- A telescope or camera is held on a tripod platform by one central 1/4 inch screw. Two of these pieces stop it from swivelling about that screw.
- Each lies in a recess in the platform's top, 35.8 × 6.8 mm and 1.2 mm deep, with corners of 1.9 mm radius. The recesses' centre lines are 10.5 mm either side of the screw.
- The load's foot is flat plastic or metal and is drawn down by hand.
- The pieces must stay in place when the load is off, and must not mark a camera.
- Dew, sun, and -10 to +40 °C.
- 120,000 a year, at very little cost each.

Grip without marks means rubber, and a flat strip can be cut from sheet on a steel-rule die, with no mould to pay for. One outline does for both recesses.

I make it 1.5 mm thick, so that it stands 0.3 mm above the platform and meets the load's foot first. At 35 × 6 mm it has 0.4 mm of room all round. Rubber keeps its volume: that room takes up roughly 0.2 mm of squeeze, and after that the strip turns hard. The load therefore rests on rubber and not on the platform, which is what the grip needs.

Corners of 1.5 mm radius follow the recess and leave no sharp tip to lift. The strip is glued to the floor of the recess, since nothing else holds it when the telescope is off.

CAD program (CadQuery, mm):

```python
"""Grip strip."""

import cadquery as cq

STRIP_L = 35
STRIP_W = 6
STRIP_R = 1.5
STRIP_T = 1.5


result = (
    cq.Workplane("XY")
    .box(STRIP_L, STRIP_W, STRIP_T, centered=(True, True, False))
    .edges("|Z")
    .fillet(STRIP_R)
)
```
